- Holds the fixed end of a caliper's adjusting screw on one leg, and lets the screw swivel as the leg swings through 31.6°.
- Leg: 2.9 mm thick, with a 4.5 mm reamed hole. Datum: the hole's axis and the front face of the leg.
- Screw: M4 x 0.7, parallel to the leg, crossing the hole's axis 4 mm in front of the face. Once fitted it must never turn or back out. Its fixed end may be spread to 4.6 mm.
- A similar post on the other leg comes as near as 11.3 mm, axis to axis, with the caliper shut.
- Worst load: 480 N along the screw.
- The post stays on the leg for life, in dust and oil.
- 2,000 a year.

The post is a turned stud in S355, ductile enough to rivet. Its head is 7 mm across, which leaves 4.3 mm to the neighbouring post, and 8 mm high, with the tapped M4 hole halfway up. The hole has a 90° countersink, 6.2 mm wide, on the side away from the other post. The staked end of the screw lies in it.

The swivel pin is 4.47 mm in diameter and 2.95 mm long. Being 0.05 mm longer than the leg is thick, it takes the clamping of the rivet on its own shoulder, so the post still turns. Behind it an ISO 7089 M3 washer is held by a hollow tail, 3.1 mm outside and 2.4 mm inside, rolled over to 4.6 mm.

The tail is the weak section. The screw pulls 5.45 mm from the middle of the leg and the head tips on its 3.5 mm edge: 480 × 5.45/3.5 = 750 N on 3.0 mm², or 250 MPa.

CAD program (CadQuery, mm):

```python
"""Anchor post."""

from math import radians, tan
import cadquery as cq

LEG_T = 2.9
POST_HOLE = 4.5
PLAY = 0.05  # running fits
THREAD = 4
STAKE_D = 4.6
STAKE_SUNK = 0.8
CHAMFER, DRILL_POINT = 0.3, 140
POST_D, POST_H = 7, 8
SCREW_H = 4  # above the face of the leg
PIN_PLAY = 0.03
PIN_D, PIN_L = POST_HOLE - PIN_PLAY, LEG_T + PLAY  # the pin's shoulder keeps the washer off the leg
BACK_T = 0.5
TAIL_D, TAIL_BORE = 3.1, 2.4  # hollow, so that it rolls over long before pin or cross hole yields
RIVET_D, RIVET_H, RIVET_R = 4.6, 0.4, 0.3
STAKE_SINK_D = STAKE_D + 2 * STAKE_SUNK
TAIL_POINT = TAIL_BORE / 2 / tan(radians(DRILL_POINT / 2))
cross_d = THREAD
sink_d = STAKE_SINK_D
side = -1

seat, end = -PIN_L - BACK_T, -PIN_L - BACK_T - RIVET_H

# swivel pin and tail
pin = (
    cq.Workplane("XZ")
    .polyline([
        (0, 0), (0, TAIL_POINT - PIN_L), (TAIL_BORE / 2, -PIN_L), (TAIL_BORE / 2, end), (RIVET_D / 2, end), (RIVET_D / 2, seat),
        (TAIL_D / 2, seat), (TAIL_D / 2, -PIN_L), (PIN_D / 2, -PIN_L), (PIN_D / 2, 0),
    ])
    .close()
    .revolve(360, (0, 0), (0, 1))
    .faces("<Z").edges().fillet(RIVET_R)
)

stud = (
    cq.Workplane("XY")
    .circle(POST_D / 2)
    .extrude(POST_H)
    .faces(">Z").edges().chamfer(CHAMFER)
    .union(pin)
)

screw_plane = cq.Plane(origin=(side * POST_D / 2, 0, SCREW_H), xDir=(0, 1, 0), normal=(side, 0, 0))
result = stud.copyWorkplane(cq.Workplane(screw_plane)).cskHole(cross_d, sink_d, 90)
```
